The upper half of a drone's battery case also locks the pack in and lets go under a thumb. In mm: x from the centre plane, y aft, z from the floor.

The lower half meets it at z 24 and is welded on there by ultrasound: a ridge on its rim melts into the lid's flat one. Two stacked cells reach z 36.7 and may swell by a tenth of their 18.8 mm. Behind them the pack's circuit board, 34.4 wide and 1 thick, stands upright from y 61.2 to 62.2 and reaches z 34.4; the lid holds its upper corners. The bay's roof rises from z 40.0 at y −10.5 to 40.7 at the mouth, y 62; its upper corners are bevelled by 4.5, and the bay is 36.4 to 37.8 wide. A slot 10.6 wide in the roof runs from y 43 to a fixed bridge, whose front face is at y 59.7 and underside at z 43.8. Behind y 62 the space above is free.

A hard landing pulls the pack rearward with 5 N. On the joint in the rear face, y 68.3: button of 5.6 at x 0, micro-USB at x 10, four lamps from x −6.6 to −14.4. UL 94 V-0; 100,000 a year.

The latch is moulded in one with the lid, which saves a spring and a pin. It is a tongue above the closed roof, so the case needs no opening under it. ABS of a grade rated V-0 at 1 mm meets the fire rule and bends far enough.

The tongue is 22 mm long, 9.6 wide and 1.6 thick, with a ribbed thumb pad 14 mm wide behind the mouth. Its barb reaches 0.7 mm above the bridge's underside, with a ramp in front, so the pack clicks in when pushed. Pressing the tip 1.6 mm frees it. At 2.4 mm the tip rests on the lid, which limits the strain at the root to 3 × 1.6 × 2.4 / (2 × 22²) = 1.2 %. The landing's 5 N press the barb with under 1 MPa. One mould slide from the rear forms the gap under the tongue.

Walls are 1 mm and leave 2.1 mm over the cells. The bevelled upper corners match the bay, so the pack enters one way only.

CAD program (CadQuery, mm):

```python
"""Pack lid."""

import math
import cadquery as cq

DRAFT = 0.6
INSIDE_R = 0.5  # in the corners between walls
TAIL = 62
BAY_FRONT = -10.5
BAY = {BAY_FRONT: (18.2, 40.0), TAIL: (18.9, 40.7)}  # half width, roof
BAY_KEY = 4.5
PACK_FRONT, PACK_BACK, PACK_WALL, PACK_TAIL = -9.8, 68.3, 1, 20.1
PACK_SEAM = 24
PACK_TOP = 39.8
PACK_PLAY, RUNNER = 0.25, (11.2, 12.4)
GRIP_RIBS = (63.9, 65.6)
PACK_BOARD, PACK_BOARD_Y, PACK_BOARD_Z = (34.4, 16, 1), 61.2, 26.4
LATCH_HALF, LATCH_ROOT, LATCH_END, LATCH_THICK, LATCH_GAPS = 4.8, 46, 68, 1.6, (1.5, 2.4)  # a tongue that stands over the closed lid
THUMB_HALF, THUMB_RIBS = 7, (63.4, 65.4, 67.4)
BARB, BRIDGE, BARB_CATCH = (56, 59.5), 43.8, 0.7  # the barb's ramp and face; the underside of the body's bridge that it catches behind
USB_X = 10
GAUGE_X = (-6.6, -9.2, -11.8, -14.4)
BUTTON_D = 5.6


def whole(half):
    return half + [(-x, y) for x, y in half[::-1]]


def bay_at(y):
    front, back = BAY[BAY_FRONT], BAY[TAIL]
    return [a + (b - a) * (y - BAY_FRONT) / (TAIL - BAY_FRONT) for a, b in zip(front, back)]


def pack_half(y):
    return bay_at(y)[0] - PACK_PLAY


def drafted(half, front_r, back_r, wall):
    """A block with rounded corners that narrows from the seam to the top, both lowered by wall."""
    points = whole(half)
    sketch = (
        cq.Sketch()
        .polygon(points + points[:1])
        .vertices("<Y").fillet(front_r)
        .reset()
        .vertices(">Y").fillet(back_r)
        .reset()
    )
    return (
        cq.Workplane("XY", origin=(0, 0, PACK_SEAM - wall))
        .placeSketch(sketch)
        .extrude(PACK_TOP - PACK_SEAM, taper=DRAFT)
    )


def keyed(wall):
    """The bay's section with its slanted upper corners, from end to end of the case."""
    key = BAY_KEY + wall * math.sqrt(2)
    front, back = [
        whole([(half + 1, 0), (half + 1, PACK_TOP - key - 1), (half - key - 1, PACK_TOP + 1)])
        for half in (pack_half(PACK_FRONT), pack_half(TAIL + 4))
    ]
    return (
        cq.Workplane("XZ", origin=(0, PACK_FRONT - 1, 0))
        .polyline(front).close()
        .workplane(offset=PACK_FRONT - 1 - (TAIL + 5))
        .polyline(back).close()
        .loft(ruled=True)
    )


def pack_body():
    """Lid of the battery pack from the seam to the top, with the wider tail that stops it."""
    case = (
        drafted([(pack_half(y), y) for y in (PACK_FRONT, TAIL + 4)], 1.6, 1.6, 0)
        .faces(">Z").edges().fillet(0.8)
        .intersect(keyed(0))
    )
    tail = (
        drafted([(PACK_TAIL, TAIL + 0.1), (PACK_TAIL, PACK_BACK)], 1.2, 2.2, 0)
        .faces(">Z").edges().fillet(0.8)
    )
    ribs = (
        cq.Workplane("XY", origin=(0, 0, PACK_SEAM))
        .pushPoints([(s * PACK_TAIL, y) for s in (1, -1) for y in GRIP_RIBS])
        .rect(1.4, 1)
        .extrude(PACK_TOP - 1.5 - PACK_SEAM, taper=DRAFT)
    )
    return case.union(tail.union(ribs))


def pack_room():
    """The room in the lid, less two posts that hold the pack board's corners."""
    wall = PACK_WALL
    case = (
        drafted([(pack_half(y) - wall, y) for y in (PACK_FRONT + wall, TAIL + 4 - wall)], 1.6 - wall, 1.6 - wall, wall)
        .intersect(keyed(wall))
        .edges().filter(lambda e: e.BoundingBox().zmin > PACK_SEAM)
        .fillet(INSIDE_R)
    )
    tail = (
        drafted([(PACK_TAIL - wall, TAIL + 0.1 + wall), (PACK_TAIL - wall, PACK_BACK - wall)], 0.8, 2.2 - wall, wall)
        .faces(">Z").edges().fillet(INSIDE_R)
    )
    edge = PACK_BOARD_Z + PACK_BOARD[1] / 2
    board_y = PACK_BOARD_Y + PACK_BOARD[2] / 2
    # the posts hang from the top and narrow downward
    posts = (
        cq.Workplane(cq.Plane(origin=(0, 0, PACK_TOP), xDir=(1, 0, 0), normal=(0, 0, -1)))
        .pushPoints([(17, -board_y), (-17, -board_y)])
        .rect(3.2, PACK_BOARD[2] + 2.8)
        .extrude(PACK_TOP - (edge - 2.2), taper=DRAFT)
    )
    slot = (
        cq.Workplane("XY", origin=(0, board_y, edge - 2.5))
        .rect(PACK_BOARD[0] + 0.3, PACK_BOARD[2] + 0.2)
        .extrude(2.75)
    )
    return case.union(tail).cut(posts).union(slot)


def pack_ports():
    """Button, charge socket and gauge lamps lie on the seam."""
    seam = cq.Workplane("XZ", origin=(0, PACK_BACK - 1.5, PACK_SEAM))
    button = seam.circle((BUTTON_D + 0.4) / 2).extrude(-2.5)
    socket = seam.pushPoints([(USB_X, 0)]).rect(8.8, 4.4).extrude(-2.5).edges("|Y").fillet(0.6)
    lamps = seam.pushPoints([(x, 0) for x in GAUGE_X]).rect(1.2, 1.2).extrude(-2.5)
    return button, socket, lamps


def side_profile(points, x0, x1):
    """A prism from x0 to x1, drawn in (y, z)."""
    return cq.Workplane("YZ", origin=(x0, 0, 0)).polyline(points).close().extrude(x1 - x0)


def latch_under(y):
    """The height of the latch tongue's underside."""
    return PACK_TOP + LATCH_GAPS[0] + (LATCH_GAPS[1] - LATCH_GAPS[0]) * (y - LATCH_ROOT) / (LATCH_END - LATCH_ROOT)


def tongue_side(first, last):
    return [(first, latch_under(first)), (last, latch_under(last)), (last, latch_under(last) + LATCH_THICK), (first, latch_under(first) + LATCH_THICK)]


# wedge ribs that rise from nothing and follow the bay's roof
runner = side_profile(
    [(PACK_FRONT + 2, PACK_TOP - 0.4)]
    + [(y, bay_at(y)[1] - PACK_PLAY) for y in (PACK_FRONT + 16, TAIL)]
    + [(TAIL, PACK_TOP - 0.4)],
    *RUNNER,
)

# the latch: the thumb presses its tip 2.4 mm down onto the lid, and 1.6 mm free the barb
_, tip, tip_top, _ = tongue_side(LATCH_ROOT, LATCH_END)
root, barb_top = LATCH_ROOT - 2, BRIDGE + BARB_CATCH
inner_corner = (LATCH_ROOT, latch_under(LATCH_ROOT))
outer_corner = (root, latch_under(root) + LATCH_THICK)
latch = (
    side_profile(
        [(root - 0.4, PACK_TOP - 0.3), (LATCH_ROOT, PACK_TOP - 0.3), inner_corner, tip, tip_top, outer_corner],
        -LATCH_HALF, LATCH_HALF,
    )
    .edges(cq.selectors.NearestToPointSelector((0, *inner_corner))).fillet(0.5)
    .edges(cq.selectors.NearestToPointSelector((0, *outer_corner))).fillet(1.5)
)
barb = side_profile(
    [(BARB[0], latch_under(BARB[0]) + 1.2), (BARB[1], latch_under(BARB[1]) + 1), (BARB[1], barb_top), (BARB[1] - 0.6, barb_top)],
    -LATCH_HALF, LATCH_HALF,
)
thumb = side_profile(tongue_side(TAIL + 0.6, LATCH_END), -THUMB_HALF, THUMB_HALF)

lid = pack_body().union(runner).union(runner.mirror("YZ")).union(latch).union(barb).union(thumb)
for y in THUMB_RIBS:
    rib = cq.Workplane("XY", origin=(0, y, latch_under(y) + 1)).rect(2 * THUMB_HALF - 1, 1).extrude(LATCH_THICK - 0.2)
    lid = lid.union(rib)
lid = lid.cut(pack_room())
for port in pack_ports():
    lid = lid.cut(port)

result = lid
```
